Between a brush motor and its brush, one part on an intermediate shaft takes the belt and drives the last gear. Distances run along the shaft from the housing's mounting face.

- Shaft: fixed 3 mm steel pin. Free length 2.5 to 15.3 mm; free radius 14 mm.
- Belt: round-tooth, 2 mm pitch, 6 mm wide, 55 teeth, centred at 11.6 mm. It comes from a 16-tooth pulley 25.87 mm away, whose only flange is on the far side.
- Brush gear: 35 teeth, module 0.6, 20 degrees, shift -0.35, at 14.7 mm centres, from 3 to 6.8 mm.
- Motor to brush must be 6.25:1. The brush runs at 1,280 rpm and peaks at 0.15 N m.
- Hair dust, low noise.
- 30,000 a year.

At 14.7 mm centres the 35-tooth gear needs a 14-tooth pinion, a ratio of 2.5. The belt must give the other 2.5, so the pulley has 40 teeth, which also suits the 55-tooth belt at its centres. Both are moulded together in acetal, which turns dry on the steel pin at 3,200 rpm.

The pinion runs from 2.7 to 7.3 mm and covers the gear's whole face. A peak of 0.15 N m at the brush is 0.06 N m here, or 14 N on a tooth; over 3.8 mm, with a form factor of 0.3, that makes about 20 MPa.

A 1 mm flange, 26.9 mm across, stands between pinion and pulley. It guides the belt on the side where the motor pulley has none, and it carries the mould's parting line and gate.

The pulley is hollowed from its open end, leaving a 7 mm hub, a rim and a 2 mm web. A solid disc would sink and run out of round.

Both edges of the pulley's 1.2 mm grooves are rounded to 0.15 mm, like the roots of the belt's teeth. Sharp edges would bite about 0.06 mm into those roots, which wears the belt and makes noise. The roundings run straight into the grooves' round bottoms. The 16-tooth pulley needs the same 0.15 mm on its grooves, which is asked of its designer.

The part in CadQuery (millimetres):

```python
"""Idler pulley."""

import math
import cadquery as cq


def polar(r, angle, centre=(0, 0)):
    return centre[0] + r * math.cos(math.radians(angle)), centre[1] + r * math.sin(math.radians(angle))


WALL = 2.0
DRAFT = 1.0
COVE = WALL / 2
PLAY = 0.2
LEAD_IN = 0.3
CASE_FLOOR = 2.5
PRESSURE_ANGLE = 20
SHIFT = 0.35
THINNING = 0.05
BRUSH_STAGE = (0.6, 14, 35)
PULLEYS = (16, 40)
BELT_W = 6
BELT_PITCH = 2
DRIVE_DEPTH = 16
IDLER_PIN = (3, 18)
BELT_AT = 11.6


def level(z):
    return cq.Workplane("XY", origin=(0, 0, z))


def pinion_teeth(plane, stage):
    """Involute teeth, the first on +x; the tips are shortened to keep a land."""
    module, count = stage[:2]
    alpha, pitch = math.radians(PRESSURE_ANGLE), module * count / 2
    base, root = pitch * math.cos(alpha), pitch - module * (1.25 - SHIFT)
    tip = pitch + module * (1 + SHIFT - 0.15)
    middle = (base + tip) / 2

    def involute(a):
        return math.tan(a) - a

    def half(r):
        return math.degrees(
            (math.pi / 2 + 2 * SHIFT * math.tan(alpha) - THINNING / module) / count
            + involute(alpha)
            - involute(math.acos(min(base / r, 1)))
        )

    outline = plane.moveTo(*polar(root, -half(base)))
    for k in range(count):
        a, b = 360 * k / count, 360 * (k + 1) / count
        outline = (
            outline.lineTo(*polar(base, a - half(base)))
            .threePointArc(polar(middle, a - half(middle)), polar(tip, a - half(tip)))
            .lineTo(*polar(tip, a + half(tip)))
            .threePointArc(polar(middle, a + half(middle)), polar(base, a + half(base)))
            .lineTo(*polar(root, a + half(base)))
            .lineTo(*polar(root, b - half(base)))
        )
    return outline.close()


BELT_LAND = 0.254
BELT_TOOTH = 0.75
BELT_ROOT = 0.15  # radius at the roots of the belt's teeth


def pitch_r(count):
    return count * BELT_PITCH / (2 * math.pi)


def pulley_teeth(plane, count):
    """Round grooves, the first on +x, with their edges rounded to suit the belt; the centres of grooves and roundings lie on one circle."""
    outside, groove = pitch_r(count) - BELT_LAND, BELT_TOOTH - BELT_ROOT
    middle = outside - BELT_ROOT
    turn = 2 * math.degrees(math.asin(BELT_TOOTH / 2 / middle))  # from a groove's centre to those of its roundings

    outline = plane.moveTo(*polar(outside, -turn))
    for k in range(count):
        a, b = 360 * k / count, 360 * (k + 1) / count
        left, right = (polar(groove, a + way * (90 + turn / 2), polar(middle, a)) for way in (1, -1))
        left_mid, right_mid = (
            polar(BELT_ROOT, a + way * (0.75 * turn - 45), polar(middle, a + way * turn)) for way in (1, -1)
        )
        outline = (
            outline.threePointArc(right_mid, right)
            .threePointArc(polar(outside - BELT_TOOTH, a), left)
            .threePointArc(left_mid, polar(outside, a + turn))
            .threePointArc(polar(outside, (a + b) / 2), polar(outside, b - turn))
        )
    return outline.close()


low, high = BELT_AT - BELT_W / 2 - 0.3, DRIVE_DEPTH - 0.9
bottom = CASE_FLOOR + PLAY

pinion = pinion_teeth(level(bottom), BRUSH_STAGE).extrude(low - 1 - bottom)
flange = level(low - 1).circle(pitch_r(PULLEYS[1]) + 0.7).extrude(1)
rim = pulley_teeth(level(low), PULLEYS[1]).extrude(high - low)

# the pocket narrows towards its floor
inner, outer = IDLER_PIN[0] / 2 + 2, pitch_r(PULLEYS[1]) - 2.8
narrowing = (high - low - 1) * math.tan(math.radians(DRAFT))
pocket = (
    cq.Workplane("XZ")
    .polyline([(inner, high), (outer, high), (outer - narrowing, low + 1), (inner + narrowing, low + 1)])
    .close()
    .revolve(360, (0, 0, 0), (0, 1, 0))
    .faces("<Z")
    .edges()
    .fillet(COVE)
)

bore = IDLER_PIN[0] + PLAY
result = (
    pinion.union(flange)
    .union(rim)
    .cut(pocket)
    .faces("<Z")
    .workplane(origin=(0, 0, bottom))
    .cskHole(bore, bore + 2 * LEAD_IN, 90)
)
```
